The awkward wheel of our servo train: its axis stands almost over the motor's, so a fixed bridge, 8.4 mm across, rises inside it and carries its pin. Datum: the top face of the wheel below, heights up. The bridge ends at 3.7. The driving pinion has 11 teeth, module 0.3, 20°, shift +0.4, stands 9.3 mm away and reaches 1.8 up; the reduction is 51:11. Without load the wheel turns at about 1,080 rpm. Torque at stall is 0.19 N m. It goes on to a coaxial bronze pinion, whose end is 4.03 mm across from 3.8 to 6.1 up. At 9.3 mm from the axis stands another pinion, 6.4 across, from 1.9 up, and over it a 15 mm wheel from 6.7 up. Greased. 50,000 a year.

Teeth at the bottom and a pinion at the top, with a bridge between them, call for a bell. The toothed rim is 1.3 mm thick and starts 0.3 above the wheel below. From it rises a hub 10.6 mm across and hollow to 8.9, which clears the bridge by 0.25 mm all round and by 0.4 on top. Outside, it stays 0.8 mm from the neighbouring pinion.

The hub closes in a floor 2.0 mm thick, which gives the pinion's end a long seat. Its 4.0 mm H7 bore is a press fit on 4.03, and it ends at 6.1, under the 15 mm wheel.

The teeth bear only 0.19 N m / 7.65 mm = 25 N, so brass is strong enough. It also turns easily into a hub with a 0.85 mm wall. Rim, hollow and bore are turned from one bar, so they run true. The 51 teeth are hobbed with a shift of −0.4. The hub is narrower than the tooth roots, so it doesn't stop the hob.

The model, in build123d:

```python
"""Second wheel. Its hollow hub covers the bridge.

Its z = 0 is the rim's underside, 0.3 above the brief's datum; the constants that end in _Z count from the servo's base.
"""

from collections import namedtuple
from math import acos, cos, degrees, radians, sin, tan
from build123d import *

DECK_Z = 22.5
LEAD_IN = 0.2
Mesh = namedtuple("Mesh", "module pinion wheel centres shift topping backlash")
Gear = namedtuple("Gear", "module teeth shift topping backlash")
PRESSURE_ANGLE = 20
MESH_2 = Mesh(0.3, 11, 51, 9.3, 0.4, 0, 0.02)


def involute(angle):
    return tan(angle) - angle


def wheel_of(mesh):
    """Its shift is what the centre distance leaves."""
    teeth, pressure = mesh.pinion + mesh.wheel, radians(PRESSURE_ANGLE)
    working = acos(mesh.module * teeth / 2 * cos(pressure) / mesh.centres)
    both = teeth * (involute(working) - involute(pressure)) / (2 * tan(pressure))
    return Gear(mesh.module, mesh.wheel, round(both - mesh.shift, 3), mesh.topping, mesh.backlash)


def tip_d(gear):
    return gear.module * (gear.teeth + 2 * (gear.shift + 1 - gear.topping))


def root_d(gear):
    return gear.module * (gear.teeth + 2 * (gear.shift - 1.25))


WHEEL_1_T = 1.0
WHEEL_2_T = 1.3
WHEEL_GAP = 0.3
END_PLAY, EDGE = 0.05, 0.1  # the end play is that of each thrust face
BUSH_L = 1.45
BUSH_FLOOR = 0.5
BUSH_Z = DECK_Z + BUSH_FLOOR
GEAR_1_Z = BUSH_Z + BUSH_L + END_PLAY
GEAR_2_Z = GEAR_1_Z + WHEEL_1_T + WHEEL_GAP
WHEEL_2_BORE = 4.0
PINION_2_Z = 29.3
STUB_2_L = 2.3
HUB_D, HUB_ROOM_D, HUB_FLOOR_T = 10.6, 8.9, 2.0
HUB_H = PINION_2_Z + STUB_2_L - GEAR_2_Z


def polar(radius, angle):
    return radius * cos(radians(angle)), radius * sin(radians(angle))


def half_section(*corners):
    """The section of a turned piece, from (diameter, z) corners."""
    with BuildSketch(Plane.XZ) as section:
        with BuildLine():
            Polyline(*[(d / 2, z) for d, z in corners], close=True)
        make_face()
    return section.sketch


def half_tooth(gear, radius):
    """Half the angle that an involute tooth takes up at this radius."""
    pressure = radians(PRESSURE_ANGLE)
    roll = acos(min(1, gear.module * gear.teeth / 2 * cos(pressure) / radius))
    at_pitch = (2 * gear.shift * tan(pressure) - gear.backlash / gear.module) / gear.teeth
    return 90 / gear.teeth + degrees(at_pitch + involute(pressure) - involute(roll))


def tooth_gaps(gear):
    """All that the hob takes from round a gear; the first tooth points along +x."""
    module, teeth = gear.module, gear.teeth
    root, tip = root_d(gear) / 2, tip_d(gear) / 2 + module / 20
    start = max(root, module * teeth / 2 * cos(radians(PRESSURE_ANGLE)))
    radii = [start + (tip - start) * (k / 4) ** 1.5 for k in range(5)]
    foot, land = half_tooth(gear, root), half_tooth(gear, tip)
    with BuildLine() as tooth:
        for side in (-1, 1):
            Spline(*[polar(r, side * half_tooth(gear, r)) for r in radii])
            if start > root:
                Line(polar(root, side * foot), polar(start, side * foot))
        Line(polar(tip, -land), polar(tip, land))
        ThreePointArc(polar(root, foot), polar(root, 180 / teeth), polar(root, 360 / teeth - foot))
    outline = Wire([edge.rotate(Axis.Z, 360 * k / teeth) for k in range(teeth) for edge in tooth.edges()])
    return Face(Wire.make_circle(tip + module), [outline])


gear, room = wheel_of(MESH_2), HUB_H - HUB_FLOOR_T
with BuildPart() as wheel:
    revolve(half_section((HUB_ROOM_D, 0), (tip_d(gear) - 2 * EDGE, 0), (tip_d(gear), EDGE), (tip_d(gear), WHEEL_2_T), (HUB_D, WHEEL_2_T),
                         (HUB_D, HUB_H - LEAD_IN), (HUB_D - 2 * LEAD_IN, HUB_H), (WHEEL_2_BORE + 2 * EDGE, HUB_H), (WHEEL_2_BORE, HUB_H - EDGE),
                         (WHEEL_2_BORE, room), (HUB_ROOM_D, room)).faces())
    extrude(tooth_gaps(gear), amount=WHEEL_2_T, dir=(0, 0, 1), mode=Mode.SUBTRACT)

result = wheel.part
```
